Both upper rolls of the press hang from its head on rams, and each ram needs a cylinder. One design serves both: 80 a year. Heights count up from the head's underside.

- **Head:** bore 130 mm, 93.3 deep. Round it are four M8 threads on a 152 mm circle, one of them on the outer side, away from the turret. The ceiling sheet below has a 174 mm hole.
- **Ram:** 100 mm, end face at 64.6. It may rise 5 mm, then must stop solidly.
- **Tie:** a 50 mm sleeve rises from the ram. Its bolt's 62 mm head, underside at 93, holds the ram up.
- **Main roll:** oil carries up to 150 kN on 5,890 mm², or 255 bar.
- **Pre-compression roll:** 16 kN, with a steel ring instead of oil.
- **Seals:** U-cups 100x108x6.3 and 50x58x6.3, wiper 100x108x6.
- **Ports:** G1/4 on top, 45 mm from the axis; G1/2 for an accumulator, from the side at height 74. Seen from above, the first lies 90° anticlockwise from the outer side, the second 25° clockwise.
- **Key:** a block under the outer side stops the fork turning. Its two M8 screws stand 70 mm out from the axis and 26 to each side.

Tablets pass below, so oil must stay in.

The oil pushes the cylinder up into the head, so a flange underneath takes the force. It is 172 mm across and 10 thick. The body is 93 mm long, 0.3 less than the head's bore, so the flange alone bears.

The 100 mm bore ends in a flat roof at 69.6 mm, where the ram's whole end face stops after 5 mm. Above it a 50 mm bore guides the sleeve. Both bores and their seal grooves are turned in one chucking, so that ram and sleeve share an axis, and then honed. The wiper sits at the mouth.

Hardened and tempered 42CrMo4 suits two loads. At the ram seal's groove the wall is 11 mm, and 25.5 MPa gives 25.5 × (65² + 54²)/(65² − 54²) = 139 MPa. With the roll unloaded, the bolt's head presses 150 kN on a ring from 52 to 62 mm, or 168 MPa.

The accumulator's port breaks into the oil space below the roof. Two M8 threads in the flange hold the key.

CAD program (CadQuery, mm):

```python
"""Roll cylinder."""

import cadquery as cq

HEAD_Z = 1622
TABLE_Z = 1190
PUNCH_L = 133.6
MAIN_AT = 115
PENETRATION = 5
OVERLOAD_STROKE = 5
ECCENTRIC = 3
ROLL_R = 120
RAM_D = 100
RAM_END = 245
TIE_SLEEVE_D = 50
UPPER_ROLL_Z = TABLE_Z - PENETRATION + PUNCH_L + ROLL_R
RAM_SEALS = {"Ram seal": (RAM_D, 108, 6.3), "Bolt seal": (TIE_SLEEVE_D, 58, 6.3), "Ram wiper": (RAM_D, 108, 6)}  # rod, groove, width
CYLINDER_D, CYLINDER_H, CYLINDER_FLANGE, OIL_PORT = 130, 93, 10, (0, 45)
CYLINDER_SCREWS = [(76, 0), (0, 76), (-76, 0), (0, -76)]
FORK_KEY_SCREWS = [(70, -26), (70, 26)]
CLEAR = {3: 3.4, 4: 4.5, 5: 5.5, 6: 6.6, 8: 9, 10: 11, 12: 13.5, 16: 17.5}
G_QUARTER, G_HALF, G_HALF_CORE = (13.16, 1.337), (20.96, 1.814), 19
RUN = 0.05
CENTRE = [(0, 0)]

UPPER_FORK_Z = UPPER_ROLL_Z + ECCENTRIC
CYLINDER_BORE = UPPER_FORK_Z + RAM_END + OVERLOAD_STROKE - HEAD_Z  # the ram's whole end face stops on the cylinder's roof
RAM_SEAL_Z = {"Ram seal": 45, "Bolt seal": 79, "Ram wiper": -CYLINDER_FLANGE}


def discs(d, start, end, at=CENTRE):
    return cq.Workplane("XY", origin=(0, 0, start)).pushPoints(at).circle(d / 2).extrude(end - start)


def turned(profile):
    """Revolves an outline of (radius, z) about z."""
    return cq.Workplane("XZ").polyline(profile).close().revolve(360, (0, 0), (0, 1))


def make_roll_cylinder():
    body_r = (CYLINDER_D - RUN) / 2
    relief_r = (CYLINDER_D - 1) / 2
    cylinder = turned([
        (0, -CYLINDER_FLANGE),
        (85, -CYLINDER_FLANGE),
        (86, 1 - CYLINDER_FLANGE),
        (86, 0),
        (relief_r, 0),
        (relief_r, 2.5),
        (body_r, 2.5),
        (body_r, CYLINDER_H - 1),
        (body_r - 1, CYLINDER_H),
        (0, CYLINDER_H),
    ])
    ram_r, sleeve_r = RAM_D / 2, TIE_SLEEVE_D / 2
    cylinder = cylinder.cut(turned([
        (0, -CYLINDER_FLANGE),
        (ram_r + 1, -CYLINDER_FLANGE),
        (ram_r, 1 - CYLINDER_FLANGE),
        (ram_r, CYLINDER_BORE),
        (sleeve_r + 1, CYLINDER_BORE),
        (sleeve_r, CYLINDER_BORE + 1),
        (sleeve_r, CYLINDER_H - 1),
        (sleeve_r + 1, CYLINDER_H),
        (0, CYLINDER_H),
    ]))
    for name, (_, groove, width) in RAM_SEALS.items():
        cylinder = cylinder.cut(discs(groove, RAM_SEAL_Z[name], RAM_SEAL_Z[name] + width))
    cylinder = (
        cylinder
        .cut(discs(CLEAR[8], -CYLINDER_FLANGE, 0, CYLINDER_SCREWS))
        .cut(discs(8, -CYLINDER_FLANGE, 0, FORK_KEY_SCREWS))
        .cut(discs(G_QUARTER[0], CYLINDER_H - 13, CYLINDER_H, [OIL_PORT]))  # G1/4 port
        .cut(discs(11.8, CYLINDER_H - 16, CYLINDER_H, [OIL_PORT]))
        .cut(discs(6, CYLINDER_BORE, CYLINDER_H, [OIL_PORT]))
    )
    for d, start in ((28, 0), (G_HALF[0], -12), (G_HALF_CORE, -22)):  # the accumulator's G1/2 port
        port = cq.Workplane("YZ", origin=(63 + start, 0, 74)).circle(d / 2).extrude(3 - start)
        cylinder = cylinder.cut(port.rotate((0, 0, 0), (0, 0, 1), 90 - MAIN_AT))
    return cylinder


result = make_roll_cylinder()
```
